End window of a ventilated laboratory enclosure, through which most hoses and cords pass. Staff watch the machine through it.

Positions are from the lower front corner of the frame's clear opening, rearward and up.
- The opening is 830 x 1,380 mm. The frame's slots all round are 8.2 mm wide and 13.5 mm deep, lined on each side with rubber 1.55 mm thick when free.
- Two hoses, 36 mm thick, pass in 40 mm bushings at (25, 205) and (25, 161), and a drain for waste solvent in a 7 mm bushing at (44, 125). A cover plate holds them, with M4 screws at (25, 115) and (25, 251).
- Cords pass in 22 mm bushings at (813, 161) and (813, 125). Their plate has M4 screws at (810, 97) and (810, 198).
- Both plates are 2 mm thick and lie on the window's outer face. The bushings snap into them.
- The room varies by 20 °C.
- The window carries no other load.
- 30 a year.

It has to be clear, light and easy to cut to shape. I take acrylic sheet, 848 x 1,398 mm, about 8.5 kg. The laser leaves it with smooth edges, but they are stressed, and solvent soon crazes stressed acrylic, here at the drain's hole first. So the sheet is annealed at 80 °C for some hours after cutting and drilling, and cooled slowly. Strong solvents can still craze it, so spills must be wiped off.

In an 8.2 mm slot, 6 mm sheet squeezes the rubber from 1.55 to 1.1 mm a side, which holds it without rattle. It reaches 9 mm into the slots and leaves 4.5 mm at each edge, filled with rubber. Acrylic grows about 2 mm over this height for 20 °C, which the rubber takes up.

The bushings' snap fingers must spread behind the 2 mm plates. In openings only as wide as the bushings they would have no room and couldn't lock, so each opening is 3 mm wider, 1.5 mm a side. The plates still cover them all.

The hoses are only 44 mm apart. Two 43 mm holes would leave a 1 mm web that cracks at the first tug, so they share one slot, 43 x 87 mm, and the cover plate closes what is left. The cords' 25 mm holes keep 11 mm between them and stay separate. The drain's hole is 10 mm. The screw holes are drilled in a jig.

The model, in OpenSCAD:

```openscad
// End window, about the middle of its outer face: x runs rearward, y into the enclosure, z up.
//
// The opening's lower front corner, from which the brief measures, is at x = -415, z = -690.

$fn = 96;

CLEAR = 4.5;  // M4

FRAME_X = [-500, 465];
TABLE = 400;
PROFILE = 45;
ROOF = 1870;
PANEL_T = 6;
PANEL_BITE = 9;
POST_XS = [FRAME_X[0] + PROFILE / 2, FRAME_X[0] + 1.5 * PROFILE, FRAME_X[1] - PROFILE / 2];
WALL_MID_Z = (TABLE + ROOF) / 2;
END_SPAN = POST_XS[2] - POST_XS[1] - PROFILE;
WALL_SPAN = ROOF - TABLE - 2 * PROFILE;
END_MID_X = (POST_XS[1] + POST_XS[2]) / 2;
HOSE_HOLES = [[-385, 650], [-385, 606]];
CABLE_HOLES = [[403, 606], [403, 570]];
HOSE_BUSH = 40;
CORD_BUSH = 22;
TUBE_BUSH = 7;
DRAIN_HOLE = [-366, 570];
SNAP_ROOM = 3;  // the openings are so much wider than the bushings, whose snap fingers spread behind the plates
FEED_SCREWS = [[-385, 560], [-385, 696], [400, 542], [400, 643]];

span = END_SPAN;
feed = true;

module holes(spots, d) {
    for (spot = spots)
        translate(spot) circle(d = d);
}

module feed_openings() {
    hull() holes(HOSE_HOLES, HOSE_BUSH + SNAP_ROOM);
    holes(CABLE_HOLES, CORD_BUSH + SNAP_ROOM);
    holes([DRAIN_HOLE], TUBE_BUSH + SNAP_ROOM);
    holes(FEED_SCREWS, CLEAR);
}

module panel() {
    translate([0, PANEL_T, 0])
        rotate([90, 0, 0])
            linear_extrude(PANEL_T)
                difference() {
                    square([span + 2 * PANEL_BITE, WALL_SPAN + 2 * PANEL_BITE], center = true);
                    if (feed)
                        translate([-END_MID_X, -WALL_MID_Z]) feed_openings();
                }
}

panel();
```
